- Terminal that cuts through a wire's insulation and joins its copper to a circuit board, without stripping.
- Datum: x from the terminal's centre line, z up from the underside of the jack's nose; mm.
- Wire: solid copper of 0.40 to 0.64 diameter, insulation 0.9–1.1, square to the terminal's face. It is pushed down from above and comes to rest with its centre near z 11.1.
- Board: z 0.4 to 1.4, plated hole of 1.0 diameter. At most 0.5 may project below. The terminal must stay put before soldering.
- Surrounding plastic: a pocket 0.6 thick; 3.4 wide at z 7.4, narrowing to 2.8 at its top, z 13.6.
- Punch-down load: 100 N downward.
- Duty: 0.75 A, 20 terminations, indoors.
- Eight in each jack, so 8,000,000 a year.

A flat fork does the whole job, so this is one blanking in 0.4 mm phosphor bronze strip, tinned afterwards, with no bends.

The slot is 0.32 mm wide, so even 0.40 mm copper spreads the prongs and stays under pressure. A V mouth 1.3 mm wide centres the wire and parts its insulation. The slot's rounded root lies at z 7.4, 3.7 mm below the seated wire, which gives the prongs length to flex. They are 1.44 mm wide at the root and taper upward, to share the bending and fit the pocket. I estimate 11 N on the thinnest wire and 35 N on the thickest, to be tested; the thickest leaves a slight set. That matters on reuse: at 11 N for 0.04 mm, or 275 N/mm, each prong springs back 35 / 275 = 0.127 of its 0.16 mm, so the slot stays about 0.065 mm wider and would press a 0.40 mm wire with only 2 N. A used terminal may therefore take only a wire as thick as the last or thicker.

Shoulders take the punch on the board: 100 / (2 × 0.9 × 0.4) = 139 MPa. The 1.0 mm tail measures 1.08 across its corners, so it bites in the hole until soldered.

The slot is narrower than the strip is thick, so its punch needs close guiding.

CAD program (CadQuery, mm):

```python
"""IDC."""

import cadquery as cq

BOARD_T = 1
BOARD_Z = 0.4
TAIL_OUT = 0.3
IDC_T, IDC_W, IDC_TIP, IDC_TOP, IDC_R = 0.4, 3.2, 2.2, 13.4, 0.2
IDC_SLOT, IDC_SLOT_Z, IDC_MOUTH, IDC_THROAT_Z = 0.32, 7.4, 1.3, 12.1  # the tines press with 11 N on 26 AWG to 35 N on 22 AWG
IDC_TAIL = 1  # each corner bites 0.04 into the board's hole
BOARD_TOP = BOARD_Z + BOARD_T
TAIL_Z = BOARD_Z - TAIL_OUT
IDC_HALF = [(IDC_TAIL / 2, TAIL_Z, IDC_R), (IDC_TAIL / 2, BOARD_TOP, 0), (IDC_W / 2, BOARD_TOP, IDC_R), (IDC_W / 2, IDC_SLOT_Z, 0),
            (IDC_TIP / 2, IDC_TOP, IDC_R), (IDC_MOUTH / 2, IDC_TOP, IDC_R), (0, IDC_THROAT_Z - IDC_SLOT, 0)]
IDC_OUTLINE = IDC_HALF + [(-x, z, r) for x, z, r in IDC_HALF[-2::-1]]

slot = (
    cq.Workplane("XZ", origin=(0, IDC_T / 2, IDC_TOP))
    .slot2D(2 * (IDC_TOP - IDC_SLOT_Z), IDC_SLOT, 90)
    .extrude(IDC_T)
)

idc = (
    cq.Workplane("XZ", origin=(0, IDC_T / 2, 0))
    .polyline([corner[:2] for corner in IDC_OUTLINE])
    .close()
    .extrude(IDC_T)
    .edges("|Y")
    .filter(lambda e: any((e.Center() - cq.Vector(x, 0, z)).Length < 0.01 for x, z, r in IDC_OUTLINE if r))
    .fillet(IDC_R)
    .cut(slot)
)

result = idc
```
